This is the bone between knuckle and fingertip in a robot's finger. Origin: the knuckle pin; x runs along the segment, y toward the palm.

- Knuckle: a fork 12.4 mm wide with a fixed 2 mm pin. The segment swings 85° toward the palm.
- A second fixed pin of the fork, 2 mm thick, stands 6.5 mm from the hinge at 132° when the finger is straight. The segment must swing past it.
- From that pin a 2 mm thick link runs through the segment to the fingertip, crossing from the palm side to the back.
- Actuator rod: a 2 mm thick eye on a 2 mm pin in the segment, 7 mm from the hinge at −130°. Up to 210 N.
- Fingertip: an 8 mm tongue, hinged on a 2 mm pin 35 mm along.
- It is seen and touched; indoors.
- 480 a year.

A link that crosses the inside of a rounded bone is awkward to mill but no trouble in sintered PA12. A 2.4 mm slot runs down the middle for link and rod; only the pin holes are reamed afterwards, in a jig.

The root is 12 mm wide, so 4.8 mm stands on each side of the slot. The rod's pin presses there with 210 / (2 × 4.8 × 2) = 11 MPa, which nylon bears. That hole and the fingertip's are reamed 0.02 mm under the pin and hold it fast. The knuckle hole is 0.05 mm over, so the segment turns on its pin.

Round the hinge the root has a radius of 4.9 mm, which passes the fork's second pin. Further on, where the bone thickens, a notch lets that pin through at the end of the swing.

The far end is rounded to 5.7 mm about the fingertip's pin. An 8.4 mm slot takes the tongue between two cheeks about 3 mm thick. Paint finishes the outside.

The part in build123d (millimetres):

```python
"""First segment."""

import math
from types import SimpleNamespace
from build123d import *

NYLON_PRESS = 0.02
FINGER_FIRST = ((9.5, -7.4, 7, -7, 7, 2.8), (16, -7.8, 7.4, -7.3, 7.3, 2.7), (26, -7.4, 7, -7.3, 7.3, 2.9), (35, -6.2, 6, -7.3, 7.3, 3.6), (42, -5.5, 5.5, -7.2, 7.2, 4))
ROOT_W = 12
TONGUE_W = 8
LINK_T = 2
PLAY = 0.4
PIN = 2
FIRST_LENGTH = 35
FINGER_RANGE = 85
HUB_R = 5
EYE_R = 2.7
LEVER = (7, -130)
ANCHOR = (6.5, 132)
RUNNING = 0.05


def polar(radius, angle):
    return radius * math.cos(math.radians(angle)), radius * math.sin(math.radians(angle))


def outline(corners, plane=Plane.XY):
    """A sketch through corners (u, v) or (u, v, radius)."""
    spots, edges, ends = [Vector(*c[:2]) for c in corners], [], []
    for k, (corner, p) in enumerate(zip(corners, spots)):
        if len(corner) < 3 or not corner[2]:
            ends.append((p, p))
            continue
        a, b = (spots[k - 1] - p).normalized(), (spots[(k + 1) % len(spots)] - p).normalized()
        half, r = math.acos(a.dot(b)) / 2, corner[2]
        ends.append((p + a * (r / math.tan(half)), p + b * (r / math.tan(half))))
        edges.append(Edge.make_three_point_arc(ends[-1][0], p + (a + b).normalized() * (r / math.sin(half) - r), ends[-1][1]))
    edges += [Edge.make_line(a[1], b[0]) for a, b in zip(ends, ends[1:] + ends[:1]) if (a[1] - b[0]).length > 1e-6]
    return facing(Wire.combine(edges)[0], plane)


def facing(wire, plane):
    face = Face(wire)
    return plane * (face if face.normal_at().Z > 0 else -face)


def half_section(corners):
    """Half a turned section, to revolve about Z: corners (radius, z) or (radius, z, chamfer)."""
    spots, out = [Vector(*c[:2]) for c in corners], []
    for k, (corner, p) in enumerate(zip(corners, spots)):
        out += [p + (q - p).normalized() * corner[2] for q in (spots[k - 1], spots[(k + 1) % len(spots)])] if len(corner) > 2 else [p]
    return outline([(p.X, p.Y) for p in out], Plane.XZ)


def oblong(u0, u1, v0, v1, radius=0, plane=Plane.XY):
    return outline([(u0, v0, radius), (u1, v0, radius), (u1, v1, radius), (u0, v1, radius)], plane)


def disc(d, at=(0, 0), plane=Plane.XY):
    return plane * Pos(*at) * Face(Wire.make_circle(d / 2))


def evenly(rows, count):
    """Rows at even steps, on curves through the given ones that never overshoot them."""
    steps = [math.hypot(b[0] - a[0], max(abs(v - u) for u, v in zip(a[1:5], b[1:5]))) for a, b in zip(rows, rows[1:])]
    rates = [[(v - u) / h for u, v in zip(a, b)] for a, b, h in zip(rows, rows[1:], steps)]
    slopes = [rates[0], *([2 * p * q / (p + q) if p * q > 0 else 0 for p, q in zip(a, b)] for a, b in zip(rates, rates[1:])), rates[-1]]
    for i in range(count):
        s, k = i * sum(steps) / (count - 1), 0
        while k < len(steps) - 1 and s > steps[k]:
            s, k = s - steps[k], k + 1
        t, h = s / steps[k], steps[k]
        yield [(1 + 2 * t) * (1 - t) ** 2 * a + t * (1 - t) ** 2 * h * p + t * t * (3 - 2 * t) * b + t * t * (t - 1) * h * q for a, b, p, q in zip(rows[k], rows[k + 1], slopes[k], slopes[k + 1])]


def loop(points):
    return Face(Wire([Edge.make_spline(points, periodic=True, parameters=list(range(len(points) + 1)))]))


def row_section(row, wall):
    x, y0, y1, z0, z1, n = row
    ways = [polar(1, 10 + 22.5 * k) for k in range(16)]
    reach = [(abs(c) ** n + abs(s) ** n) ** (-1 / n) for c, s in ways]
    return loop([(x, (y0 + y1) / 2 + ((y1 - y0) / 2 - wall) * c * r, (z0 + z1) / 2 + ((z1 - z0) / 2 - wall) * s * r) for (c, s), r in zip(ways, reach)])


def sections(rows, wall=0, count=14):
    """Sections across X to loft through; with a wall, those of the room inside."""
    return [row_section(row, wall) for row in evenly(rows, count)]


def pad(centres, radii, plane=Plane.XY):
    """A sketch that wraps circles, given counter-clockwise."""
    spots, count = [Vector(*c) for c in centres], len(centres)
    outward = [math.degrees(math.atan2((b - a).Y, (b - a).X) - math.acos((r - q) / (b - a).length)) for a, b, r, q in zip(spots, spots[1:] + spots[:1], radii, [*radii[1:], radii[0]])]
    edges = []
    for k, (p, r) in enumerate(zip(spots, radii)):
        a, b = outward[k - 1], outward[k]
        edges += [Edge.make_three_point_arc(*(p + polar(r, a + (b - a) % 360 * t) for t in (0, 0.5, 1))), Edge.make_line(p + polar(r, b), spots[(k + 1) % count] + polar(radii[(k + 1) % count], b))]
    return facing(Wire(edges), plane)


def plain(d, depth, **more):
    return SimpleNamespace(**{"d": d, "depth": depth, "pitch": 0, "blind": False, "reamed": False, "sunk": 0, "bore": 0, "bore_depth": 0, **more})


def reamed(d, depth, blind=False):
    return plain(d, depth, reamed=True, blind=blind)


def drilled_depth(hole):
    """How far the drill's full diameter goes."""
    return hole.depth + (round(1.7 * hole.pitch, 1) + 0.7 * hole.reamed if hole.blind else 0)


def drill(places, hole):
    r, core, deep = hole.d / 2, (hole.d - hole.pitch - 0.2 * hole.reamed) / 2, drilled_depth(hole)
    mouth = [(hole.sunk / 2, 0.5), (hole.sunk / 2, 0), (r, r - hole.sunk / 2)] if hole.sunk else [(hole.bore / 2, 0.5), (hole.bore / 2, -hole.bore_depth), (r, -hole.bore_depth)] if hole.bore else [(r, 0.5)]
    end = [(r, -hole.depth), *([(core, -hole.depth), (core, -deep)] if deep > hole.depth else []), (0, -deep - 0.36 * core)] if hole.blind else [(r, -hole.depth), (0, -hole.depth)]
    cutter = Solid.revolve(half_section([(0, 0.5), *mouth, *end]), 360, Axis.Z)
    add([place * cutter for place in places], mode=Mode.SUBTRACT)


def across(sketch, width, mode=Mode.ADD):
    extrude(sketch, width / 2, both=True, mode=mode)


def pin_holes(centres, width, tight, press=NYLON_PRESS, d=PIN):
    drill([Pos(x, y, width / 2) for x, y in centres], reamed(d - press if tight else d + RUNNING, width))


def round_off(centre, radius):
    """Rounds a segment's end about its pin."""
    across(oblong(centre[0], centre[0] + 20, -20, 20) - disc(2 * radius, centre), 30, Mode.SUBTRACT)


joint, slot = (FIRST_LENGTH, 0), LINK_T + PLAY
with BuildPart() as segment:
    loft(sections(FINGER_FIRST, count=8))
    across(pad([polar(*LEVER), (11, -4), (11, 2.5), (0, 0)], [EYE_R, 2.5, 2.5, HUB_R - 0.1]), ROOT_W)
    across(pad([polar(ANCHOR[0], ANCHOR[1] - FINGER_RANGE - 3), polar(ANCHOR[0] + 0.3, 75)], [1.35, 1.35]), ROOT_W + 1, Mode.SUBTRACT)  # passes the link's pin
    round_off(joint, 5.7)
    across(oblong(FIRST_LENGTH - 9.7, 60, -20, 20), TONGUE_W + PLAY, Mode.SUBTRACT)
    across(outline([(-20, -20), (8.5, -20), (8.5, -5.3), (30, -5.3), (30, 5), (9, 5.6), (9, 20), (-20, 20)]), slot, Mode.SUBTRACT)
    pin_holes([(0, 0)], ROOT_W, tight=False)
    pin_holes([polar(*LEVER)], ROOT_W, tight=True)
    pin_holes([joint], 16, tight=True)

result = segment.part
```
